The thumb piece of a fan module's latch sits on a steel tongue in front of the module's face. Datum: the middle of the thumb piece, on the tongue's upper face, with y toward the module, in mm.
- The tongue is 16.5 wide and 0.8 thick. Its front edge is at y -3.8, and it starts to bend upward at y 6.8.
- It has two 2.2 holes at x ±4.5, y 0.6.
- The top may not rise above z 6.1, the module's roof line.
- A thumb presses down with up to 15 N, and the piece moves down with the tongue by up to 6 mm.
- It must be easy to find, and keep the thumb off the tongue's front edge.
- Plastic is to be V-0.
- Quantity: 40,000 a year.

The tongue's edge is too narrow and sharp for a thumb, so the pad is wider, 24 x 13.6, and its rim hangs down in front of the tongue. Its top is hollowed to a radius of 31 across the thumb, which centres the press. The hollow's edge is rounded to 0.7.

I mould it in orange PC-ABS V0, so it is seen at once. It is cored from below to walls of 1.6, with sides tapered by 1 degree. Two ribs stand on the tongue over the pegs and carry the thumb's force straight into the steel. The rim is cut away at the back, where the tongue comes in.

Two 2 mm pegs pass through the tongue's holes, and their ends are heat-formed into heads 3.4 wide and 0.8 high. This needs no screws or glue, and a press over the tongue loads the ribs, not the heads.

CAD program (CadQuery, mm):

```python
"""Release tab. z = 0 lies on the spring's tongue."""

import cadquery as cq

HEIGHT = 45
T = 0.76  # the module's roof sheet, which the latch's spring lies under
SPRING_T = 0.8
SPRING_Z = HEIGHT - T - SPRING_T / 2
TONGUE_W = 16.5
TONGUE_DROP = 5.4
PAD_W = 24
PAD_L = 13.6
PAD_Z = 42
PAD_DISH = 31
PAD_H = 4.4
PAD_WALL = 1.6
TONGUE_Z = SPRING_Z - TONGUE_DROP + SPRING_T / 2
DISH_Z = PAD_Z - TONGUE_Z + PAD_DISH
PAD_PEGS = [(-4.5, 0.6), (4.5, 0.6)]
PEG_D = 2
STAKE_D = 3.4
STAKE_H = 0.8


def stakes(places, sheet, staked):
    """Pegs that go down through a sheet under z = 0: as moulded, or with their heads formed."""
    length = sheet if staked else sheet + STAKE_H * (STAKE_D / PEG_D) ** 2
    pegs = cq.Workplane("XY").pushPoints(places).circle(PEG_D / 2).extrude(-length)
    if staked:
        heads = (
            cq.Workplane("XY", origin=(0, 0, -sheet))
            .pushPoints(places)
            .circle(STAKE_D / 2)
            .extrude(-STAKE_H)
        )
        pegs = pegs.union(heads)
    return pegs


def dish(depth):
    """All that lies above a face concentric with the tab's hollow, so far under it."""
    return (
        cq.Workplane("XZ", origin=(0, 2 * PAD_L, DISH_Z))
        .circle(PAD_DISH + depth)
        .extrude(4 * PAD_L)
    )


staked = True

tab = (
    cq.Workplane("XY", origin=(0, 0, -3))
    .placeSketch(cq.Sketch().rect(PAD_W, PAD_L).vertices().fillet(1.5))
    .extrude(10, taper=1)
    .cut(dish(0))
)
tab = tab.faces("%CYLINDER").edges().fillet(0.7).intersect(dish(PAD_H))

# two ribs bear on the tongue
ribs = (
    cq.Workplane("XY")
    .pushPoints(PAD_PEGS)
    .box(1, 2 * PAD_L, 5, centered=(True, True, False))
    .pushPoints(PAD_PEGS)
    .circle(PEG_D / 2)
    .extrude(5)
)

# cored from below
core = (
    cq.Workplane("XY", origin=(0, 0, -3))
    .placeSketch(
        cq.Sketch()
        .rect(PAD_W - 2 * PAD_WALL, PAD_L - 2 * PAD_WALL)
        .vertices()
        .fillet(0.5)
    )
    .extrude(10, taper=1)
    .cut(dish(PAD_WALL))
    .cut(ribs)
)

tongue = cq.Workplane("XY", origin=(0, PAD_L / 2, -3)).box(
    TONGUE_W + 0.4, 4 * PAD_WALL, 3, centered=(True, True, False)
)

result = tab.cut(core).cut(tongue).union(stakes(PAD_PEGS, SPRING_T, staked))
```
